- Function: the face on which a rented robot's tools are bolted, changed at every new job.
- Datum: the output face of the last reducer (z = 0). The tool face is at z = 14.
- Reducer: hub 46 mm wide, 3 mm proud of the fixed ring round it; six M5 threads on a 22 mm circle, 10 mm deep.
- Tool side to ISO 9409-1-50-4-M6: rim 63 h8, recess 31.5 H7 free for 6 mm, four M6 and one 6 H7 pin hole on a 50 mm circle.
- Zero: a 4 mm gauge pin enters the rim radially at z = 3.5, opposite the 6 mm pin hole.
- Loads: 6 kg payload, 44 N m peak about the axis, 180 N proof load at rest.
- 300 a year.

Tools are swapped often, so the M6 threads and the pin hole wear first. Aluminium would be lighter, but I take C45 for its threads, turned from bar in two chuckings, then drilled, tapped, reamed and blackened.

The standard fixes the front. My task is to hide six M5 screws under a recess that must stay empty. The recess leaves a floor 8 mm thick. The screws are sunk until 2.8 mm remains under their heads, so the 5 mm heads end at z = 7.8, just below the floor. An M5 x 12 then has 9.2 mm of thread in the reducer. At 9 kN each they hold 6 × 9,000 × 0.15 × 0.011 = 89 N m by friction, twice the peak.

At the back a skirt 2 mm deep fits over the 46 mm hub and centres the flange. It stays 1 mm clear of the fixed ring. The gauge hole in the rim is 5 mm deep.

The model, in build123d:

```python
"""Tool flange."""

import math
from collections import namedtuple
from build123d import *

FLANGE_DROP = 130
LEAD = 0.5       # lead-in chamfer of seats and spigots, and the break of cut edges that a hand meets
PLAY = 0.03      # comes off the diameter of every spigot
PITCH = {3: 0.5, 4: 0.7, 5: 0.8, 6: 1, 8: 1.25, 10: 1.5, 22: 1, 32: 1.5}   # coarse pitches, but fine ones for M22 and M32; only M6 is tapped here
CLEAR = {3: 3.4, 4: 4.5, 5: 5.5, 6: 6.6, 8: 9, 10: 11}
X, Y, Z = Vector(1, 0, 0), Vector(0, 1, 0), Vector(0, 0, 1)
Holes = namedtuple("Holes", "face points kind d depth through sink", defaults=(False, None))


def facing(normal, x=0, y=0, z=0):
    """A face that looks along normal. Its own x is the piece's x, or y on faces that look along x."""
    return Plane((x, y, z), x_dir=Y if abs(normal.X) > 0.99 else X if abs(normal.X) < 0.01 else Z.cross(normal), z_dir=normal)


def polar(r, angle):
    return r * math.cos(math.radians(angle)), r * math.sin(math.radians(angle))


def circle(d, count, start=0):
    return [polar(d / 2, start + 360 * k / count) for k in range(count)]


ONE = [(0, 0)]
Reducer = namedtuple("Reducer", "flange_d flange body_d body hub_d output pilot_d pilot bolts screw out_bolts out_screw out_depth")
WAVE_17 = Reducer(79, 8, 63, 31, 46, 34, 48, 6, circle(71, 8, 22.5), 4, circle(32, 6, 0), 5, 10)
GAUGE_D = 4
REDUCER_6_Z = -82
FLANGE_D, FLANGE_RECESS, FLANGE_CIRCLE = 63, 31.5, 50
FLANGE_THICK = FLANGE_DROP + REDUCER_6_Z - WAVE_17.output
FLANGE_FLOOR = FLANGE_THICK - 6                  # the recess is 6 deep, and no screw head stands in it
TOOL_WAVE = WAVE_17._replace(out_bolts=circle(22, 6, 30))
FLANGE_BOLTS = Holes(facing(Z, z=FLANGE_THICK), TOOL_WAVE.out_bolts, "drill", CLEAR[5], FLANGE_THICK, True, (9, 11.2))
FLANGE_HOLES = [FLANGE_BOLTS, Holes(FLANGE_BOLTS.face, circle(FLANGE_CIRCLE, 4, 45), "tap", 6, 10), Holes(FLANGE_BOLTS.face, [(FLANGE_CIRCLE / 2, 0)], "ream", 6, 7),
                Holes(facing(-X, -FLANGE_D / 2, 0, 3.5), ONE, "ream", GAUGE_D, 5)]
Profile = namedtuple("Profile", "outside inside")


def spigot(d):
    return (d - PLAY) / 2


FLANGE_PROFILE = Profile([(spigot(FLANGE_D), -2, -LEAD), (spigot(FLANGE_D), FLANGE_THICK, -1)],
                         [(WAVE_17.hub_d / 2, -2, -LEAD), (WAVE_17.hub_d / 2, 0), (5, 0), (5, FLANGE_FLOOR),
                          (FLANGE_RECESS / 2, FLANGE_FLOOR), (FLANGE_RECESS / 2, FLANGE_THICK, -LEAD)])


def corners(points):
    """A closed outline as (point, radius of the arc that leads to it; positive to the left, 0 for a line)."""
    path = []
    for before, here, after in zip(points[-1:] + points[:-1], points, points[1:] + points[:1]):
        if len(here) == 2:
            path.append((here, 0))
            continue
        at = Vector(here[:2])
        back, on = (Vector(before[:2]) - at).normalized(), (Vector(after[:2]) - at).normalized()
        leg = here[2] / math.tan(math.radians(back.get_angle(on)) / 2) if here[2] > 0 else -here[2]
        path += [(tuple(at + back * leg)[:2], 0), (tuple(at + on * leg)[:2], math.copysign(max(here[2], 0), on.cross(back).Z))]
    return path


def outline(points, plane=Plane.XY):
    path = corners(points)
    edges = []
    for (a, _), (b, r) in zip(path[-1:] + path, path):
        a, b = Vector(a), Vector(b)
        if r:
            sag = r - math.copysign(math.sqrt(r * r - (b - a).length ** 2 / 4), r)
            edges.append(Edge.make_three_point_arc(a, (a + b) / 2 + (b - a).normalized().cross(Z) * sag, b))
        elif (b - a).length > 1e-6:
            edges.append(Edge.make_line(a, b))
    return plane * Face(Wire(edges))


def spin(points, plane=Plane.XY, mode=Mode.ADD):
    """Revolves (radius, height) about the plane's normal."""
    revolve(outline(points, Plane(plane.origin, x_dir=plane.x_dir, z_dir=-plane.y_dir)), Axis(plane.origin, plane.z_dir), mode=mode)


def spots(holes, lift=0):
    """The place of each hole's mouth, lifted along the face's normal."""
    return [holes.face.location * Pos(u, v, lift) for u, v in holes.points]


def drill_size(holes):
    """The drill's diameter, and the depth of its full diameter."""
    if holes.kind == "tap":
        return holes.d - PITCH[holes.d], holes.depth + 2 * PITCH[holes.d]
    return (round(holes.d - 0.2, 1), holes.depth + 0.6) if holes.kind == "ream" else (holes.d, holes.depth)


def drill(*patterns):
    """Cuts patterns of holes; blind ones end in the drill's point."""
    cutters = []
    for holes in patterns:
        r, (core, deep) = holes.d / 2, drill_size(holes)
        wall = [(holes.sink[0] / 2, 0.5), (holes.sink[0] / 2, -holes.sink[1]), (r, -holes.sink[1])] if holes.sink else [(r, 0.5)]
        depth = max(holes.depth + 0.5 * holes.through, 0.5 - wall[-1][1])
        end = [(0, -depth)] if holes.through else [(core / 2, -depth), (core / 2, -deep), (0, -deep - core / 2 * math.tan(math.radians(20)))]
        cutter = Solid.revolve(outline([(0, 0.5), *wall, (r, -depth), *end], Plane.XZ), 360, Axis.Z)
        cutters += [at * cutter for at in spots(holes)]
    add(cutters, mode=Mode.SUBTRACT)


def turn(profile):
    spin(profile.outside + profile.inside[::-1])


with BuildPart() as part:
    turn(FLANGE_PROFILE)
    drill(*FLANGE_HOLES)

result = part.part
```
